The right side wall of a mine-clearing flail is a case with a drive chain running in 2 litres of oil. It needs a removable outer cover, through which wheels and chain can be changed.

Datum is the rotor's axis, x forward and y up, in mm. The chain sweeps 111 mm radius there and 66 mm round the motor's axis at (-563, 411). Tapped M8 posts stand at (-520, 516), (-262, 332), (19, 136), (116, -56), (-72, -106), (-360, 66), (-642, 225) and (-672, 415). A rubber gasket, 2 mm thick and squeezed to 1.6, lies on a seat level with the surrounding wall's inner face. It needs a flat land 10 mm wide inside the cover's edge. The surrounding wall is 8 mm thick, and the cover should lie within 2 mm of its outer face.

Stones, scraping soil and small mine blasts hit it from outside. We need 60 a year.

This is part of the flail's outer skin, so it gets wear steel of 450 HB, 8 mm thick like the wall round it. On the squeezed gasket it stands only slightly proud. It is flat and laser-cut; a domed cover would give more room, but the chain doesn't need it and the dome would catch on rocks.

The outline follows the chain. Round the rotor it has 125 mm radius: 111 for the chain, 4 of clearance and 10 for the gasket's land. From there it widens toward the motor end, so both wheels pass through the opening.

The posts lie near the edge. Round each one the outline swells to a 38 mm disc, which leaves 10 mm of plate outside the screw's head and lets the gasket pass round the hole. The holes are countersunk at 90 degrees, so no screw head stands out to be sheared off.

Screws in the brief's eight posts alone wouldn't keep the oil in: they stand up to 343 mm apart, and a gasket pressed at about 2 MPa pushes on each edge with 20 N/mm, which would lift the plate's edges by about 1.2 mm between them, where the gasket is squeezed by only 0.4. At both round ends the edge bulges out beyond these screws and would lift by about 0.4 mm, and at the rotor's end the oil stands against it. So the cover has sixteen screws, with one more ear and hole in each of the eight gaps. They stand up to 171 mm apart, which cuts the lift to about 0.15 mm at most.

The case's designer is asked for eight more tapped M8 posts to suit, at (-391, 424), (-123, 232), (113, 60), (54, -116), (-216, -20), (-501, 146), (-657, 320) and (-620, 512). Seat, gasket and the wall's opening must follow the ears there as they do at the first eight.

CAD program (FreeCAD, mm):

```python
"""Right chain cover."""

import math

import FreeCAD as App
import Part
from FreeCAD import Vector


def polar(radius, angle, centre=(0, 0)):
    return centre[0] + radius * math.cos(math.radians(angle)), centre[1] + radius * math.sin(math.radians(angle))


PLATE = 8
CLEAR = {4: 4.5, 5: 5.5, 6: 6.6, 8: 9, 10: 11, 12: 13.5, 16: 17.5}  # ISO 273 clearance holes
COVER_R = 125
COVER_SCREWS = [(-520, 516), (-262, 332), (19, 136), (116, -56), (-72, -106), (-360, 66), (-642, 225), (-672, 415),
                # one more in each gap, so that the gasket doesn't lift the edge between screws
                (-391, 424), (-123, 232), (113, 60), (54, -116), (-216, -20), (-501, 146), (-657, 320), (-620, 512)]


def contour(height, *corners):
    """A plate with a closed outline; a corner (x, y, r) is rounded."""
    points = [Vector(corner[0], corner[1], 0) for corner in corners]
    shape = Part.Face(Part.makePolygon(points + points[:1])).extrude(Vector(0, 0, height))
    for x, y, radius in (corner for corner in corners if len(corner) == 3):
        middle = Vector(x, y, height / 2)
        shape = shape.makeFillet(radius, [e for e in shape.Edges if e.CenterOfMass.distanceToPoint(middle) < 0.01])
    return shape


def discs(diameter, height, *points):
    return [Part.makeCylinder(diameter / 2, height, Vector(x, y, 0)) for x, y in points]


def countersink(shape, size, z, *points, recess=0):
    """Holes for ISO 10642 screws, whose heads lie so far under the face at z."""
    radius = CLEAR[size] / 2
    head = 1.12 * size + recess
    depth = head - radius  # 90 degree countersink
    tools = []
    for x, y in points:
        hole = Part.makeCylinder(radius, z, Vector(x, y, 0))
        tools.append(hole.fuse(Part.makeCone(radius, head, depth, Vector(x, y, z - depth))))
    return shape.cut(tools)


def cover_outline(height, gap=0, ears=True):
    shape = contour(height, (-652 - gap, 228 - gap, 25), (-697 - gap, 643 + 2 * gap, 105 + gap),
                    polar(COVER_R + gap, 54), polar(COVER_R + gap, 241))
    others = [Part.makeCylinder(COVER_R + gap, height)]
    if ears:
        others += discs(38 + 2 * gap, height, *COVER_SCREWS)
    return shape.multiFuse(others).removeSplitter()


part = cover_outline(PLATE)
part = countersink(part, 8, PLATE, *COVER_SCREWS)

result = part.removeSplitter()
Part.show(result)
```
